This plate is the bottom of a small humanoid robot's torso and joins it to the turning waist. One is needed. Positions are from the waist axis, with y to the rear.

- Below: a waist hub with an 8 mm spigot, four M3 threads on the x and y axes at 8 mm radius, and the heads of four M2 screws (4 mm across, 1.6 high) standing up at 7.5 mm radius, at 45 degrees between them.
- The waist servo stalls at 4.1 N m, and the torso must not slip round on the hub.
- Side walls: inner faces at x = ±73. Blocks on the floor, 12 mm wide, lie against them from 18 to 34 mm either side of y = 0, with M3 threads at (±67, ±22).
- Above: a flat-bottomed battery tray with a 24.45 mm hole on the waist axis, held from below by 2.2 mm tapping screws at (±24, 62).
- Front and rear walls stand at y = ±73.

The difficulty is the crowded middle, where the hub's screw heads stand in the way. I use them: four 4.3 mm holes drop over the 4 mm heads and key the floor to the hub. If they alone took the stall torque, each would carry 4,100 / (4 x 7.5) = 137 N. In 2 mm sheet the 1.6 mm heads stay 0.4 below the surface. The pan heads of the four M3 screws, 5.6 mm across, stand 2.4 above it, but reach only 10.8 mm from the axis. The tray's hole has a radius of 12.2, so the tray lies flat.

The plate is laser cut from 5052-H32 aluminium. The head holes are cut with the rest: their 0.15 mm of play round the heads lets the torso turn 1.1 degrees either way until the M3 screws are tight, and the laser's 0.1 mm is finer than that. The thinnest web, between spigot hole and head hole, is 1.25 mm.

The outline is a 164 mm circle trimmed to 146 mm square. That leaves straight edges 37 mm either side of centre, enough to carry the blocks, which end at 34. Six 22 mm holes take out about 12 g.

The model, in CadQuery:

```python
"""Torso floor."""

import math
import cadquery as cq

SHEET = 2
M3_HOLE = 3.4
TAPPING_HOLE = 2.4
HORN_PCD = 15
HORN_HOLES = [(HORN_PCD / 2 * math.cos(math.radians(a)), HORN_PCD / 2 * math.sin(math.radians(a))) for a in (45, 135, 225, 315)]
HALF = 73
HUB_SPIGOT_HOLE = 8.2
WAIST_SCREWS, HEAD_HOLE = [(8, 0), (0, 8), (-8, 0), (0, -8)], 4.3
DECK_R = 82
BLOCK = 12
BLOCK_STEP = 4
BLOCK_AT = HALF - BLOCK / 2
FLOOR_BLOCK_Y = 26
FLOOR_PORTS = [(42, 2), (32, 36), (30, -38)]
FLOOR_PORT_D = 22
BAR_X = 24
TRAY_SCREWS = [(x, 62) for x in (-BAR_X, BAR_X)]


def both(points):
    """The points and their mirror images in x."""
    return [(side * x, y) for x, y in points for side in (1, -1)]


def grid(size, at=(0, 0)):
    return [(at[0] + x * size[0] / 2, at[1] + y * size[1] / 2) for x in (-1, 1) for y in (-1, 1)]


floor = (
    cq.Workplane("XY")
    .circle(DECK_R)
    .extrude(SHEET)
    .intersect(cq.Workplane("XY").rect(2 * HALF, 2 * HALF).extrude(SHEET))
    .faces(">Z")
    .workplane(origin=(0, 0, SHEET))
    .pushPoints([(0, 0)])
    .hole(HUB_SPIGOT_HOLE)
    .pushPoints(HORN_HOLES)
    .hole(HEAD_HOLE)  # the heads of the hub's M2 screws key the floor
    .pushPoints(WAIST_SCREWS)
    .hole(M3_HOLE)
    .pushPoints(grid((2 * BLOCK_AT, 2 * (FLOOR_BLOCK_Y - BLOCK_STEP))))
    .hole(M3_HOLE)
    .pushPoints(TRAY_SCREWS)
    .hole(TAPPING_HOLE)
    .pushPoints(both(FLOOR_PORTS))
    .hole(FLOOR_PORT_D)
)

result = floor
```
